The electronics of an outdoor transport robot hang under its deck in a shallow metal pan. This part closes the pan from above and is lifted out for service once the deck plate is off.

From the middle of the pan's opening, x across the robot:
- A foam gasket lies round the opening, from 360 × 164 mm out to 380 × 206 mm, and is squeezed to 2 mm on hard spacers, 7.5 mm across, at the screws.
- M4 nuts in the pan's flanges lie at x = ±55 and ±165, y = ±95.
- Two deck members stand beside it, with 210 mm between their faces. It must lift straight up between them.
- 38 mm of height is free above the gasket.
- Must keep out water that drips through the deck.

It must press evenly on foam and pass between two members, and there is height to spare. A flat plate does that; folded edges would only take room from the 210 mm gap.

The outline is the gasket's, 380 × 206 mm, which leaves 2 mm to the member on each side. Corners are rounded to 3 mm. Eight 4.5 mm holes match the nuts, and the spacers under them set the squeeze, so the screws can't crush the foam.

On the short sides the screws are 190 mm apart, and there the plate itself must hold the foam down. I take 3 mm sheet, 1.5³ = 3.4 times as stiff as 2 mm. It is laser-cut from 5052-H32, which stands the wet. No bend, thread or second setup is needed.

CAD program (CadQuery, mm):

```python
"""Case lid."""

import cadquery as cq

CLEAR = {2.5: 2.9, 3: 3.4, 4: 4.5, 5: 5.5, 6: 6.6, 8: 9, 10: 10.5}
CASE_W = 380
LID_D = 206
LID_T = 3
LID_SCREWS = [(x, y) for x in (-165, -55, 55, 165) for y in (-95, 95)]


def make_case_lid():
    """Lifts out between the cross members once the deck plate is off."""
    return (
        cq.Workplane("XY")
        .box(CASE_W, LID_D, LID_T, centered=(True, True, False))
        .edges("|Z")
        .fillet(3)
        .faces(">Z")
        .workplane(origin=(0, 0, LID_T))
        .pushPoints(LID_SCREWS)
        .hole(CLEAR[4])
    )


result = make_case_lid()
```
